At the lower end of a scooter's coilover this seat passes the spring's thrust into a coupling, and it also backs a rubber bump stop, 30 mm across, when that is squashed at full travel; together they load it with up to 4,000 N. Taking the spring's flat end as datum, the coil there is 32 mm inside and 48 mm outside, the coupling's 23.94 mm pilot runs from 1 mm above the datum, inside the coil, to a 36 mm flange 7.5 mm below it, and a lock nut, 18 mm across flats, stands inside the coil with its face to the bump stop 7 mm above the datum. It lives in road spray and salt, and 30,000 are made a year.

The seat is a ring turned from 6061-T6 bar and anodised against salt.

Its 24 mm bore slides on the pilot and leaves room round the lock nut, whose corners measure 20.8 mm. The spring itself holds the seat against the flange, so it needs no fastener. Contact there is about 535 mm², so 4,000 N gives only 7.5 MPa.

A 31 mm hub rises 5 mm into the coil and centres it with 0.5 mm all round. The hub's top is 2 mm short of the lock nut's face. The bump stop therefore meets the nut first, and as it squashes it spreads onto the hub, which is a little wider than the rubber.

The rim is 48.5 mm across, just covering the coil, and 4 mm thick. Behind it the back tapers to 37.5 mm at the flange, since the thrust runs inward and the outer corner would carry nothing.

The model, in FreeCAD:

```python
"""Spring seat. z = 0 is the face under the spring, and +z points down, away from the spring. The hub centres the spring and backs the bump stop."""

import FreeCAD as App
import Part
from FreeCAD import Vector

SEAT_D = 48.5
SEAT_RIM = 4
SEAT_H = 7.5
SEAT_BACK_D = 37.5
SEAT_HUB_D = 31
SEAT_HUB_H = 5
PILOT_D = 24
CHAMFER = 0.4

top = -SEAT_HUB_H

# Half section as (radius, z), with the chamfers drawn in
section = [
    (PILOT_D / 2, top),
    (SEAT_HUB_D / 2 - CHAMFER, top),
    (SEAT_HUB_D / 2, top + CHAMFER),
    (SEAT_HUB_D / 2, 0),
    (SEAT_D / 2 - CHAMFER, 0),
    (SEAT_D / 2, CHAMFER),
    (SEAT_D / 2, SEAT_RIM),
    (SEAT_BACK_D / 2, SEAT_H),
    (PILOT_D / 2 + CHAMFER, SEAT_H),
    (PILOT_D / 2, SEAT_H - CHAMFER),
]

profile = Part.makePolygon([Vector(r, 0, z) for r, z in section + section[:1]])
result = Part.Face(profile).revolve(Vector(0, 0, 0), Vector(0, 0, 1), 360)
Part.show(result)
```
